Design one link of an endless track for a 0.8 kg indoor robot; 276,000 are needed a year. Measure y across the link from the track's inner edge and z from the hinge axes, with the tread upward.

- Sprocket: 20 teeth at 8.1 mm pitch, on two rims 2.2 mm thick at y = 10.9 to 13.1 and 41.5 to 43.7. Tooth tips reach 1.9 mm beyond the hinge circle. The seats between teeth have a radius of 1.95 mm and push on the hinge.
- Idler: two discs of 23.7 mm radius at y = 8 to 17.2 and 38.2 to 43.8. They must keep the track from walking off.
- Hinge pin: steel, 1.2 mm, shank 44 mm, knurled at its inner end, head 2 x 0.6 mm, put in from the outer edge. It must stay in by itself and push out again.
- Links bend 18 degrees inward at each hinge on the wheels.
- Pull: 11 N with the motor stalled.
- Room across: y = 0 to 50. Dry, dusty floors, no oil.

At this number the link has to come finished from a mould. Acetal slides on steel without oil.

Five knuckles of 1.8 mm radius on one hinge mesh with four on the next, with 0.25 mm between them. The knuckles at y = 9 to 15 and from 39.7 outward lie where the two rims of teeth push. A window from 10.4 to 13.6 clears the inner teeth by 0.5 mm a side, and a cleat bridges it. The web stops at 41.1, which leaves the outer teeth free.

Two horns 5.6 mm high at y = 18.8 and 36.5 run just inside the idler's discs and guide the track.

The pin's bore is 1.19 mm in the innermost knuckle, so it grips only there. It is 1.3 mm in the other four, and the next link turns on 1.45 mm. A 2.1 mm counterbore sinks the head. The grouser stands 4.4 mm above the hinge and ramps down at both edges.

The model, in build123d:

```python
"""Track link."""

import math
from build123d import *

UP = (Align.CENTER, Align.CENTER, Align.MIN)
DRAFT = math.tan(math.radians(1))
PITCH = 8.1
TRACK_WIDTH = 45
KNUCKLE_R, KNUCKLE_GAP = 1.8, 0.25
HINGE_ROOM = KNUCKLE_R + 0.3
BAR_KNUCKLES = [(0, 4), (9, 15), (20, 25.5), (30.5, 35.5), (39.7, TRACK_WIDTH)]
FREE_KNUCKLES = [(a[1] + KNUCKLE_GAP, b[0] - KNUCKLE_GAP) for a, b in zip(BAR_KNUCKLES, BAR_KNUCKLES[1:])]
WEB = 1.7
GROUSER_H, GROUSER_ROOT, GROUSER_TOP = 4.4, 2.6, 2
GROUSER_RAMPS = (2.5, 6.5)
GROUSER_NICKS, NICK_WIDTH, NICK_DEPTH = (8.5, 19.5, 30), 1.4, 0.4
RAMP_GROOVE, RAMP_GROOVE_WIDTH = (1, 4), 0.6  # from the outer edge
RIB, RIB_HIGH, RIB_LOW, RIB_END = 1.1, 3.6, 1.3, 1.05
TOE_L, TOE_WIDTH, TOE_H, TOE_SLOT = 3.2, 2, 1.7, (1.1, 0.8)
WINDOW = (10.4, 13.6)
CLEAT_WIDTH, CLEAT_FOOT, CLEAT_LOW, CLEAT_HIGH = 1.4, 1.9, 2.75, 3.6
HORNS = (18.8, 36.5)
HORN_H, HORN_ROOT, HORN_TIP = 5.6, (3.8, 2), (2.2, 1.3)
PIN_HEAD_H = 0.6
PIN_TIGHT, PIN_SNUG, PIN_BORE, PIN_HEAD_BORE = 1.19, 1.3, 1.45, 2.1
BORE_PITCH = PITCH - 0.1  # short by the hinge's play, so that the taut track has the sprocket's pitch


def across(y):
    """The sketch plane at y, with x to the right and z up; a positive extrusion runs to -y."""
    return Plane.XZ.offset(-y)


def along(x):
    """The sketch plane at x, with y to the right and z up; a positive extrusion runs to +x."""
    return Plane.YZ.offset(x)


def link_body():
    """A link without its pin bores: one hinge is the y axis, the other lies a pitch along x, and the tread faces +z."""
    near, far = HINGE_ROOM, PITCH - HINGE_ROOM
    inset, lean = RIB / 2 + 0.1, 2.5 * DRAFT
    inner_ramp, outer_ramp = GROUSER_RAMPS
    ramp = [(TRACK_WIDTH, near + 0.5), (TRACK_WIDTH - outer_ramp / 2, GROUSER_H - 0.6), (TRACK_WIDTH - outer_ramp, GROUSER_H)]
    with BuildPart() as link:
        with BuildSketch(along(0)):  # grouser, ramped down at both edges and nicked three times
            Polygon((0, near), (TRACK_WIDTH, near), *ramp, (inner_ramp, GROUSER_H), (0, near + 0.7), align=None)
            with Locations(*[(y, GROUSER_H) for y in GROUSER_NICKS]):
                Trapezoid(NICK_WIDTH, NICK_DEPTH, 65, rotation=180, align=(Align.CENTER, Align.MIN), mode=Mode.SUBTRACT)
        extrude(amount=GROUSER_ROOT, both=True)
        with BuildSketch(across(0)):
            Polygon((-GROUSER_ROOT / 2, near), (GROUSER_ROOT / 2, near), (GROUSER_TOP / 2, GROUSER_H), (-GROUSER_TOP / 2, GROUSER_H), align=None)
        extrude(amount=-TRACK_WIDTH, mode=Mode.INTERSECT)
        with BuildSketch(along(0)):  # groove in the outer ramp
            y0, y1 = (TRACK_WIDTH - y for y in RAMP_GROOVE)
            Polygon((y0, near + 0.5), (y0 + 0.1, GROUSER_H), (y1 - 0.1, GROUSER_H), (y1, GROUSER_H - 0.85), align=None)
        extrude(amount=RAMP_GROOVE_WIDTH / 2, both=True, mode=Mode.SUBTRACT)
        for y0, y1 in BAR_KNUCKLES:
            with BuildSketch(across(y0)):
                with BuildLine():
                    ThreePointArc((-KNUCKLE_R, 0), (0, -KNUCKLE_R), (KNUCKLE_R, 0))
                    Polyline((KNUCKLE_R, 0), (GROUSER_ROOT / 2, near), (-GROUSER_ROOT / 2, near), (-KNUCKLE_R, 0))
                make_face()
            extrude(amount=y1 - y0, dir=(0, 1, 0))
        for y0, y1 in FREE_KNUCKLES:
            with Locations(Location((PITCH, y0, 0), (-90, 0, 0))):
                Cylinder(KNUCKLE_R, y1 - y0, align=UP)
        with BuildSketch():  # web; the inner teeth pass its window, the outer ones its edge
            web_end = BAR_KNUCKLES[-1][0] + 2 * inset + 0.1
            Polygon((near, 0), (far, 0), (far, FREE_KNUCKLES[-1][1]), (near, web_end), align=None)
            for y0, y1 in [*BAR_KNUCKLES[:-1], (BAR_KNUCKLES[-1][0], web_end)]:
                with Locations((0, y0)):
                    Rectangle(near, y1 - y0, align=Align.MIN)
            for y0, y1 in FREE_KNUCKLES:
                with Locations((far, y0)):
                    Rectangle(near, y1 - y0, align=Align.MIN)
            with Locations((0, WINDOW[0])):
                Rectangle(PITCH, WINDOW[1] - WINDOW[0], align=Align.MIN, mode=Mode.SUBTRACT)
        extrude(amount=-WEB)
        for y0, y1 in FREE_KNUCKLES:  # two splayed ribs run from each free knuckle up to the grouser
            for edge, way in ((y0, 1), (y1, -1)):
                for x, high in ((GROUSER_TOP / 2 - 0.1, RIB_HIGH), (PITCH - RIB_END, RIB_LOW)):
                    y = edge + way * (inset - (2 * inset + KNUCKLE_GAP) * (far - x) / (far - near))
                    with BuildSketch(along(x)):
                        Polygon((y - RIB / 2, 0), (y + RIB / 2, 0), (y + RIB / 2 - lean * high, high), (y - RIB / 2 + lean * high, high), align=None)
                loft(ruled=True)
        with BuildSketch(along(PITCH / 2)):  # cleat that bridges the window
            y0, y1 = WINDOW[0] - CLEAT_FOOT, WINDOW[1] + CLEAT_FOOT
            Polygon((y0, 0), (WINDOW[0], 0), (WINDOW[0] + 0.1, CLEAT_LOW), (WINDOW[1] - 0.1, CLEAT_LOW), (WINDOW[1], 0), (y1, 0), (y1 - 0.6, CLEAT_HIGH),
                    (y0 + 0.6, CLEAT_HIGH), align=None)
        extrude(amount=CLEAT_WIDTH / 2, both=True)
        with BuildSketch(across(0)):  # slotted toe at the inner edge
            with Locations((far - TOE_L / 2, 0)):
                Trapezoid(TOE_L, TOE_H, 87, align=(Align.CENTER, Align.MIN))
            with Locations((far - TOE_L / 2, TOE_H)):
                Trapezoid(*TOE_SLOT, 87, rotation=180, align=(Align.CENTER, Align.MIN), mode=Mode.SUBTRACT)
        extrude(amount=-TOE_WIDTH)
        for y in HORNS:  # guide horns
            for z, size in ((-WEB, HORN_ROOT), (-WEB - HORN_H, HORN_TIP)):
                with BuildSketch(Plane((PITCH / 2, y, z))):
                    Rectangle(*size)
            loft(ruled=True)
    return link.part


with BuildPart() as link:
    add(link_body())
    # The pin's knurl bites in the innermost knuckle, it lies snug in the other four, and the next link turns on it
    for x, y, d in ((0, 0, PIN_TIGHT), (0, BAR_KNUCKLES[0][1] + 1, PIN_SNUG), (0, TRACK_WIDTH - PIN_HEAD_H, PIN_HEAD_BORE), (BORE_PITCH, 0, PIN_BORE)):
        with Locations(Location((x, y, 0), (-90, 0, 0))):
            Cylinder(d / 2, TRACK_WIDTH, align=UP, mode=Mode.SUBTRACT)

result = link.part
```
